A drone's arm slides in and out of a guide tube of 31 mm bore. This part finishes the arm's inner end. Datum: that end of the arm tube, x positive into the tube, in mm.

- Arm tube: carbon and glass fibre laminate, 29.9 outside, 27 bore, notched on top for the key.
- Guide strip: 9.7 wide, 1.5 thick, 30.8 over its outside, centred at x = -8. It is open on top, where its ends stop short of the key. In a landing it bears up to 2.7 kN sideways.
- Key: 8 x 7 x 22 with round ends, centred at x = -3, its underside 11.8 above the axis, held by an M3 screw. It stops the arm at both ends of its travel.
- Lock pin: 4 thick, enters from below at x = 6.
- Three motor leads pass through a snap bushing, made for a 16 mm hole that is 16 deep.

Behind x = -18 the space is taken when stowed. It slides by hand, in damp air. 400 a year.

The plug carries the strip, the key and the pin, and backs the thin laminate where the pin passes. It is mostly round, so I turn it from thick 6061-T6 tube, then mill the key's seat and drill the pin's hole.

A spigot of 26.85 mm goes 16 mm into the arm and is bonded, with 0.075 mm of glue a side. The head is 29.8 mm across and 16 mm long. The strip stands 0.5 mm proud of it, so the strip, not the head, touches the guide tube's bore. The strip's groove is 9.9 mm wide and 27.8 mm across at its floor. Spread over strip width and diameter, 2.7 kN is about 9 MPa.

The key's seat is 8.05 mm wide, and the M3 thread beneath has 3.8 mm of metal. The pin's hole is 5 mm, so the pin drops in easily.

The head's 16 mm bore opens to 22 mm in the spigot, and the bushing snaps behind that step. Edges are chamfered and tumbled. Then the plug is anodised, as bare aluminium corrodes against carbon fibre in damp air.

The part in FreeCAD (millimetres):

```python
"""Tail plug."""

import FreeCAD as App
import Part
from FreeCAD import Vector

SLEEVE_D = 35
ARM_FROM = 230
SPIGOT_D, SPIGOT_BORE = 26.85, 22
TAIL_D, TAIL_L, TAIL_SPIGOT, TAIL_BORE = 29.8, 16, 16, 16
BAND_D, BAND_T, BAND_W, BAND_PLAY = 30.8, 1.5, 9.7, 0.2  # a piston guide strip bears the arm's tail in the guide tube
KEY_W = 8
KEY_H = 7
KEY_L = 22
KEY_Z = 11.8
KEY_AT, KEY_SEAT = ARM_FROM - 3, 8.05
PIN_AT = ARM_FROM + 6
PIN_HOLE = 5


def tube_along_x(outer, inner, start, length):
    base, axis = Vector(start, 0, 0), Vector(1, 0, 0)
    return Part.makeCylinder(outer / 2, length, base, axis).cut(Part.makeCylinder(inner / 2, length, base, axis))


def rim(part, x, d):
    """The round edges of diameter d that lie at x."""
    return [e for e in part.Edges if isinstance(e.Curve, Part.Circle) and abs(e.Curve.Center.x - x) < 0.01 and abs(e.Curve.Radius - d / 2) < 0.01]


def key_outline(width):
    """The plan of the key or its seat, at the seat's floor; x = 0 is the arm tube's inner end."""
    x, r = KEY_AT - ARM_FROM, width / 2
    half = (KEY_L - KEY_W) / 2  # from the middle to the centre of each round end
    a, b = Vector(x - half, -r, KEY_Z), Vector(x + half, -r, KEY_Z)
    c, d = Vector(x + half, r, KEY_Z), Vector(x - half, r, KEY_Z)
    return Part.Face(Part.Wire([
        Part.LineSegment(a, b).toShape(),
        Part.Arc(b, Vector(x + half + r, 0, KEY_Z), c).toShape(),
        Part.LineSegment(c, d).toShape(),
        Part.Arc(d, Vector(x - half - r, 0, KEY_Z), a).toShape(),
    ]))


groove = BAND_W + BAND_PLAY
plug = tube_along_x(TAIL_D, TAIL_BORE, -TAIL_L, TAIL_L)
plug = plug.fuse(tube_along_x(SPIGOT_D, SPIGOT_BORE, 0, TAIL_SPIGOT))
plug = plug.cut(tube_along_x(SLEEVE_D, BAND_D - 2 * BAND_T, -(TAIL_L + groove) / 2, groove)).removeSplitter()
plug = plug.makeChamfer(0.4, rim(plug, -TAIL_L, TAIL_D) + rim(plug, -TAIL_L, TAIL_BORE) + rim(plug, TAIL_SPIGOT, SPIGOT_D))
plug = plug.cut(key_outline(KEY_SEAT).extrude(Vector(0, 0, KEY_H)))
plug = plug.cut(Part.makeCylinder(1.5, KEY_Z, Vector(KEY_AT - ARM_FROM, 0, 0)))
plug = plug.cut(Part.makeCylinder(PIN_HOLE / 2, SPIGOT_D, Vector(PIN_AT - ARM_FROM, 0, 0), Vector(0, 0, -1)))

result = plug.removeSplitter()
Part.show(result)
```
